Under the stern of a flooded underwater drone, a cover has to close the hull round a belly tongue and two duct outlets; take x forward, y from the centreline and z down from the seam. The tongue belongs to the front cover: it starts at the cross joint, x = −89, with R8 in the corners, is 112 mm wide and ends in R56 about x = −138, with a ledge 3 mm wide and 1.1 mm thick all along the joint; the outlets, about 70 mm high, pass near y = ±115. The deck above has a rebate at the seam and 6.4 mm bosses that reach 1.2 mm past the joints at (−132, ±146, 1), (−178, ±100, 0) and (−191, ±38, 0), and an inner housing offers ears 3 mm thick with like bosses at (−98.5, ±73, −30.5), whose clearance holes let the screws through into the deck's bosses above; all must be drawn together from below, in fresh or salt water, with about 70 N on the side loops when the drone is lifted out, for 3,000 drones a year.

Everything is fastened from below, yet one pair of joints lies 30.5 mm above the seam, some 75 mm from the skin. Solid bosses would need very long screws. I use hollow posts instead: a 6.2 mm bore lets the screw's head travel up inside to within 3.5 mm of the post's end, so short 2.9 mm screws do for every joint.

Each post ends in a seat 1.2 mm deep that takes the boss opposite and locates the cover before a screw goes in.

The cover is injection-moulded PC-ABS with a 2.4 mm wall, enough for a skin with water on both sides. Posts and bores are drafted along the mould's opening. Along the joint with the tongue, the inner half of the wall is left out over 3 mm, so the outer half laps the ledge and holds the front cover's edge in. A 1.8 mm lip at the seam keeps the cover in line with the deck.

CAD program (build123d, mm):

```python
"""Tail pan, drawn turned over: z runs down from the seam, but the screws' heights are given upward.

This cover and the deck are black, the front covers white; the core is the inner housing.
"""

import math
from functools import cache
from build123d import *

FRONT_X, REAR_X = 70, -128  # lift thrusters
DRIVE_X, DRIVE_Y = -50, 119  # middle of the drive thrusters
WALL = 2.4
GAP = 0.2  # between neighbouring mouldings
RIBS = [
    [(215, 0, 24), (213, 24, 23), (206, 48, 21), (198, 65, 19), (190, 76, 16)],
    [(207, 0, 33), (204, 24, 33), (196, 47, 32), (187, 65, 29), (180, 81, 18)],
    [(173, 0, 42), (171, 24, 42), (167, 48, 42), (164, 73, 37), (172, 83, 20), (169, 93, 16), (155, 116, 13), (131, 135, 11)],
    [(129, 0, 47), (124, 23, 47), (112, 42, 48), (121, 76, 42), (125, 85, 23), (122, 94, 19), (107, 119, 14), (104, 145, 10)],
    [None, None, (93, 53, 48), (95, 78, 44), (96, 87, 25), None, (83, 132, 12), (80, 152, 10)],
    [None, None, (70, 58, 49), (68, 82, 48), (70, 94, 30), None, (60, 140, 10), (59, 156, 9)],
    [None, None, (48, 54, 50), (45, 91, 50), (51, 107, 35), None, (42, 144, 9), (42, 158, 9)],
    [(12, 0, 50), (17, 23, 50), (29, 43, 50), (28, 96, 52), (38, 123, 38), (29, 140, 30), (25, 147, 14), (28, 160, 9)],
    [(-3, 0, 50), (0, 26, 50), (9, 53, 50), (12, 90, 52), (20, 122, 51), (19, 145, 40), (17, 157, 24), (15, 161, 9)],
    [(-22, 0, 49), (-20, 26, 49), (-12, 54, 49), (-9, 87, 51), (-6, 119, 54), (-6, 144, 44), (-6, 159, 26), (-6, 162, 9)],
    [(-42, 0, 48), (-42, 26, 48), (-41, 54, 48), (-44, 84, 50), (-44, 116, 55), (-44, 144, 46), (-44, 160, 28), (-44, 163, 9)],
    [(-60, 0, 47), (-62, 24, 47), (-70, 49, 47), (-86, 80, 48), (-91, 111, 52), (-91, 140, 45), (-90, 157, 27), (-88, 161, 9)],
    [(-75, 0, 46), (-79, 21, 46), (-91, 38, 45), (-107, 78, 45), (-102, 107, 51), (-100, 138, 43), (-98, 155, 26), (-98, 160, 9)],
    [None, None, (-108, 49, 42), (-119, 70, 39), (-109, 96, 37), (-103, 127, 33), (-102, 146, 13), (-109, 158, 9)],
    [None, None, (-128, 53, 37), (-134, 63, 33), (-127, 74, 27), None, (-120, 143, 9), (-124, 156, 9)],
    [None, None, (-149, 49, 33), (-152, 59, 27), (-149, 65, 20), None, (-143, 133, 10), (-142, 151, 9)],
    [(-182, 0, 36), (-178, 21, 36), (-166, 38, 33), (-169, 58, 23), (-168, 69, 16), (-176, 91, 14), (-164, 117, 11), (-157, 144, 9)],
    [(-194, 0, 23), (-192, 25, 23), (-187, 46, 21), (-185, 63, 19), (-186, 78, 16), (-186, 97, 14), (-176, 120, 11), (-168, 136, 9)],
    [(-208, 0, 10), (-207, 28, 10), (-205, 53, 10), (-201, 72, 10), (-198, 87, 9), (-194, 103, 9), (-186, 118, 9), (-178, 127, 9)],
]
MOUND_TOP, MOUND_LIP = 55, 2
MOUNDS = {FRONT_X: ((47, -2), (42, 0), (36, 2)), REAR_X: ((44, -3), (41, 0), (35, 3))}  # control rings: radius, height above the top
JOINT_X = -89  # where white meets black across the pods
DECK_R, DECK_WAIST = 56, 61  # the deck's round end and its half width at the pods
TONGUE_R, TONGUE_X = 56, -138  # the round end of the white belly, behind the rear tunnel
LAP, LAP_PLAY = 3, 0.1  # along their joints the black covers lie so far over a ledge of the white ones, each half a wall thick
LIP_H, LIP_LEAN = 1.8, 0.15  # at the seam the lower covers' lip stands in a rebate of the upper ones
LIP_BREAKS = ((-220, -190, 0, 8), (-95, -88, 150, 170), (-46, -30, 150, 170), (172, 220, 0, 100))  # from x, to x, from y, to y: at the gates, the joint and the nose
DUCT_BREAK = ((-124, 60), (102, 60), (102, 100), (36, 136), (36, 170), (-112, 170), (-112, 100), (-124, 100))  # where the ducts are the loops' inner edge
TAIL_SCREWS = ((-132, 146, -1), (-178, 100, 0), (-191, 38, 0))
EAR_Z = 30.5  # the core's ears tie the white shells and the tail together
TIE_SCREWS = ((-98.5, 73, EAR_Z),)
BOSS_D = 6.4
CLEAR_D = 3.2
SINK_D = 6.2
TOWER_WALL, TOWER_FLOOR, SPIGOT = 1.7, 3.5, 1.2
DRAFT = 0.6
DUCT_WALL = 2.2
INLET = ((-26, 89, 149, 30), (-12, 89, 149, 30), (2, 88.5, 149, 30.5), (16, 87, 148, 32), (30, 85, 143, 33), (44, 84, 136, 31), (58, 84, 128, 28),
         (72, 84.5, 120, 25), (84, 86, 114, 20), (92, 88, 108, 13), (96, 91, 103, 6))
OUTLET = ((-68, 89, 149, 30), (-77, 89, 149, 30), (-86, 89, 149, 30), (-94, 89, 149, 31), (-101, 89, 148, 32), (-107, 89, 142, 33), (-114, 89, 135, 33), (-124, 89, 130, 33))
RING_R = 32.5
RING_HALF = 22
FLANGE_R, FLANGE_HALF = 35.5, 1.5
GUARD_L = 6
FLIP = Rot(180, 0, 0)  # upper port to lower starboard


def pairs(places):
    """Each place on the port side and on the starboard side."""
    return [(x, side * y, *rest) for x, y, *rest in places for side in (1, -1)]


def turned(*outline):
    """A solid of revolution about z through (radius, z) corners."""
    with BuildPart() as part:
        with BuildSketch(Plane.XZ):
            Polygon(*outline, align=None)
        revolve(axis=Axis.Z)
    return part.part


def peg(x, y, d, tip, root):
    """A drafted round boss or core pin along z, d across at its tip."""
    grow = abs(root - tip) * math.tan(math.radians(DRAFT))
    return Pos(x, y) * turned((0, tip), (d / 2, tip), (d / 2 + grow, root), (0, root))


def ovals(sections, ruled=False):
    """A loft along x through upright ellipses (x, y, half width, half height)."""
    turns = [k * math.pi / 8 for k in range(16)]
    rings = [[(x, y + a * math.sin(t), -b * math.cos(t)) for t in turns] for x, y, a, b in sections]
    return Solid.make_loft([Wire([Edge.make_spline(ring, periodic=True, parameters=list(range(17)))]) for ring in rings], ruled)


def along_x(x, y=0):
    """Places a piece that is drawn along z so that it looks forward."""
    return Plane(origin=(x, y, 0), x_dir=(0, 1, 0), z_dir=(1, 0, 0)).location


@cache
def control_net():
    """The ribs as a net of quads. Its free edges run down to the seam, or up to the top of a mound; the quads beyond only steer the surface."""
    at = {(i, side * j): Vector(p[0], side * p[1], p[2]) for i, rib in enumerate(RIBS) for j, p in enumerate(rib) if p for side in (1, -1)}
    cells = [((i, j), (i, j + 1), (i + 1, j + 1), (i + 1, j)) for i, j in at]
    quads = [q for q in cells if all(v in at for v in q)]
    sides = {(q[k - 1], q[k]) for q in quads for k in range(4)}
    after = {a: b for a, b in sorted(sides) if (b, a) not in sides}
    before = {b: a for a, b in after.items()}
    beyond = []
    for a, b in after.items():
        p = at[a]
        if abs(a[1]) <= 2 and 0 < a[0] < len(RIBS) - 1:
            x = min(MOUNDS, key=lambda axis: abs(p.X - axis))
            turn = round(math.degrees(math.atan2(p.Y, p.X - x)) / 22.5) * 22.5
            rings = [Vector(r, 0, MOUND_TOP + z).rotate(Axis.Z, turn) + (x, 0, 0) for r, z in MOUNDS[x]]
        else:
            way = sum((Vector(d.Y, -d.X).normalized() for d in (at[b] - p, p - at[before[a]])), Vector())
            flare = way.normalized() * (1 + 0.08 * p.Z)
            rings = [Vector(p.X, p.Y, 0) + flare, Vector(p.X, p.Y, -p.Z) + flare * 0.4]
        at.update({(*a, k): ring for k, ring in enumerate(rings)})
        ours, theirs = ([v] + [(*v, k) for k in range(len(rings))] for v in (a, b))
        *strip, last = zip(theirs, ours, ours[1:], theirs[1:])
        quads += strip
        beyond.append(last)
    return at, quads, beyond


@cache
def patches():
    """A bicubic patch for each quad, as 4 x 4 poles: together they are one smooth subdivision surface."""
    at, quads, beyond = control_net()
    around = {v: [q for q in quads + beyond if v in q] for v in at}

    @cache
    def inner(q, v):
        k, n = q.index(v), len(around[v])
        return (at[v] * n + (at[q[k - 1]] + at[q[k - 3]]) * 2 + at[q[k - 2]]) / (n + 5)

    @cache
    def edge(v, w):
        near = [inner(q, v) for q in around[v] if w in q]
        return sum(near, Vector()) / len(near)

    return [[[edge(a, a), edge(a, d), edge(d, a), edge(d, d)],
             [edge(a, b), inner(q, a), inner(q, d), edge(d, c)],
             [edge(b, a), inner(q, b), inner(q, c), edge(c, d)],
             [edge(b, b), edge(b, c), edge(c, b), edge(c, c)]] for q in quads for a, b, c, d in [q]]


@cache
def normals():
    """The outward normal at 4 x 4 points of each patch: level along the seam, and alike where patches meet."""
    faces = [Face.make_bezier_surface(net) for net in patches()]
    spots = [[[face.position_at(u / 3, v / 3) for v in range(4)] for u in range(4)] for face in faces]
    name = lambda p: tuple(round(c + 0.00037, 3) for c in p)
    summed = {}
    for face, grid in zip(faces, spots):
        for u, row in enumerate(grid):
            for v, p in enumerate(row):
                summed[name(p)] = summed.get(name(p), Vector()) + face.normal_at(u / 3, v / 3)

    def normal(p):
        n = summed[name(p)].normalized()
        return Vector(n.X, n.Y, 0 if abs(p.Z) < 1e-6 else MOUND_LIP / WALL if abs(p.Z - MOUND_TOP) < 1e-6 else n.Z)

    return [[[(p, normal(p)) for p in row] for row in grid] for grid in spots]


def poles(p):
    """Those of the cubic through four points."""
    return [p[0], (p[1] * 18 - p[0] * 5 - p[2] * 9 + p[3] * 2) / 6, (p[2] * 18 - p[3] * 5 - p[1] * 9 + p[0] * 2) / 6, p[3]]


@cache
def surface(depth):
    """The upper skin at that depth under its outside: its faces with the flat tops of the mounds, and its outlines at the seam."""
    faces, low, high = [], [], []
    for grid in normals():
        rows = [poles([p - n * depth for p, n in row]) for row in grid]
        net = list(zip(*map(poles, zip(*rows))))
        faces.append(Face.make_bezier_surface(net))
        for rim, z in ((low, 0), (high, MOUND_TOP)):
            if all(abs(row[3][0].Z - z) < 1e-6 for row in grid):
                rim.append(Edge.make_bezier(*(row[3] for row in net)))
    return faces + [Face(w) for w in Wire.combine(high)], Wire.combine(low)


def seam_face(depth):
    outline, *loops = sorted(surface(depth)[1], key=lambda w: -w.length)
    return Face(outline, loops)


@cache
def hull(depth=0):
    """All that lies under the upper skin at that depth, down to the seam."""
    return Solid(Shell([*surface(depth)[0], seam_face(depth)]))


@cache
def skin():
    """The upper half of the skin, one wall thick. The lower half is the same, turned over."""
    return Solid(Shell([*surface(0)[0], *surface(WALL)[0], *seam_face(0).cut(seam_face(WALL)).faces()]))


def seam_rings(*profile):
    """A profile of (depth, z) corners, run along the seam: first round the outside, then round the hole of each loop."""
    faces = []
    for grid in normals():
        if all(abs(row[3][0].Z) < 1e-6 for row in grid):
            rails = [poles([p - n * depth + (0, 0, z) for *_, (p, n) in grid]) for depth, z in profile]
            faces += [Face.make_bezier_surface([rails[k - 1], rails[k]]) for k in range(len(rails))]
    return sorted((Solid(Shell(ring)).fix() for ring in Face.sew_faces(faces)), key=lambda ring: -abs(ring.volume))


@cache
def duct_form(out):
    """The port duct's passage with its seat for the thruster, grown by out."""
    def grown(rows):
        for k, (x, y0, y1, h) in enumerate(rows):
            a, b = rows[max(k - 1, 0)], rows[min(k + 1, len(rows) - 1)]
            lean = math.atan((a[3] - b[3]) / (b[0] - a[0])) if x > 60 else 0
            yield x + out * math.sin(lean), (y0 + y1) / 2, (y1 - y0) / 2 + out * math.cos(lean), h + out * math.cos(lean)

    r, f, half = RING_R + 0.1 + out, FLANGE_R + 0.2 + out, FLANGE_HALF + 0.1 + out
    aft, fore = -RING_HALF - 0.1 - out, RING_HALF + GUARD_L + 0.1 + out
    seat = turned((0, aft - 1), (r, aft), (r, -half - 0.1), (f, -half), (f, half), (r, half + 0.1), (r, fore), (0, fore + 1))
    return (along_x(DRIVE_X, DRIVE_Y) * Rot(0, 0, -90) * seat).fuse(ovals(grown(INLET)), ovals(grown(OUTLET)))


def duct_notches():
    return [duct_form(DUCT_WALL + GAP), FLIP * duct_form(DUCT_WALL + GAP)]


def seam_runs(short, *profile):
    """Those rings less their breaks; each run stops so much short."""
    outline, *loops = seam_rings(*profile)
    breaks = [Solid.make_box(x1 - x0 + 2 * short, y1 - y0 + 2 * short, 10, Plane((x0 - short, y0 - short, -5))) for x0, x1, y0, y1 in LIP_BREAKS]
    with BuildPart() as duct:
        with BuildSketch():
            Polygon(*DUCT_BREAK, align=None)
            offset(amount=short + GAP, kind=Kind.INTERSECTION)
        extrude(amount=5, both=True)
    runs = [outline.cut(*breaks, *(FLIP * box for box in breaks)), *(loop.cut(duct.part, FLIP * duct.part) for loop in loops)]
    return [solid for run in runs for solid in run.solids()]


@cache
def lips():
    """The inner half of a lower cover's wall, carried on past the seam. Its outer face leans, and leads the upper cover on."""
    outer, inner = WALL / 2 + LAP_PLAY, WALL - 0.05
    return seam_runs(2 * GAP, (outer, 0), (outer + LIP_LEAN, -LIP_H), (inner, -LIP_H), (inner, 0))


def towers(screws):
    """The lower covers' hollow posts. These covers are drawn turned over, so the posts hang down."""
    return [peg(x, y, SINK_D + 2 * TOWER_WALL, -z, MOUND_TOP) for x, y, z in pairs(screws)]


def tower_sinks(screws):
    return [peg(x, y, SINK_D, TOWER_FLOOR - z, MOUND_TOP + 2) for x, y, z in pairs(screws)]


def tower_seats(screws):
    """In each post's end, the seat for the boss opposite and the screw's hole."""
    r, hole = BOSS_D / 2 + 0.1, CLEAR_D / 2
    seat = turned((0, -1), (r + 0.2, -1), (r, SPIGOT), (hole, SPIGOT), (hole, TOWER_FLOOR + 1), (0, TOWER_FLOOR + 1))
    return [Pos(x, y, -z) * seat for x, y, z in pairs(screws)]


def inside(features):
    """Bosses and ribs, trimmed to end in the middle of the wall."""
    return Compound(hull(WALL / 2).fuse(Solid.make_box(440, 340, 40, Plane((-220, -170, -40)))).intersect(Compound(features)).solids())


def field(black, keyhole, lap=0):
    """The part of the skin that a cover takes: aft of the joint or ahead of it, with the deck's keyhole above or the belly's tongue below. lap moves the joint into the black."""
    with BuildPart() as part:
        with BuildSketch(Plane.XY.offset(-40)) as plan:
            with Locations((JOINT_X, 0)):
                Rectangle(140, 360, align=(Align.MAX, Align.CENTER))
            if keyhole:
                Polygon((JOINT_X - 5, -DECK_WAIST), (FRONT_X, -DECK_R), (FRONT_X, DECK_R), (JOINT_X - 5, DECK_WAIST), align=None)
                with Locations((FRONT_X, 0)):
                    Circle(DECK_R)
            else:
                with Locations((JOINT_X, 0)):
                    SlotCenterToCenter(2 * (JOINT_X - TONGUE_X), 2 * TONGUE_R, mode=Mode.SUBTRACT)
            fillet([v for v in plan.vertices() if abs(v.X - JOINT_X) < 0.1 and abs(v.Y) < 100], 18 if keyhole else 8)
            if grow := (0 if black else GAP) - lap:
                offset(amount=grow)
            if not black:
                aft = plan.face()
                Rectangle(440, 340, mode=Mode.REPLACE)
                add(aft, mode=Mode.SUBTRACT)
        extrude(amount=100)
    return part.part


def lap_room(black, keyhole):
    """What a cover's wall gives up along the joint: a black one its inner half, a white one the outer half of its ledge."""
    if black:
        return field(False, keyhole, LAP + GAP) & hull(WALL / 2)
    return field(True, keyhole, -GAP).cut(hull(WALL / 2 + LAP_PLAY))


def lips_of(black):
    """The lips of the tail pan, or of the lower shell."""
    return Compound(lips()).intersect(field(black, False, LAP)).solids()


screws = TAIL_SCREWS + TIE_SCREWS
with BuildPart() as pan:
    add(skin())
    add(field(black=True, keyhole=False), mode=Mode.INTERSECT)
    add(lap_room(black=True, keyhole=False), mode=Mode.SUBTRACT)
    add(inside(towers(screws)))
    add(lips_of(black=True))
    add(duct_notches(), mode=Mode.SUBTRACT)
    add(tower_sinks(screws) + tower_seats(screws), mode=Mode.SUBTRACT)

result = pan.part
```
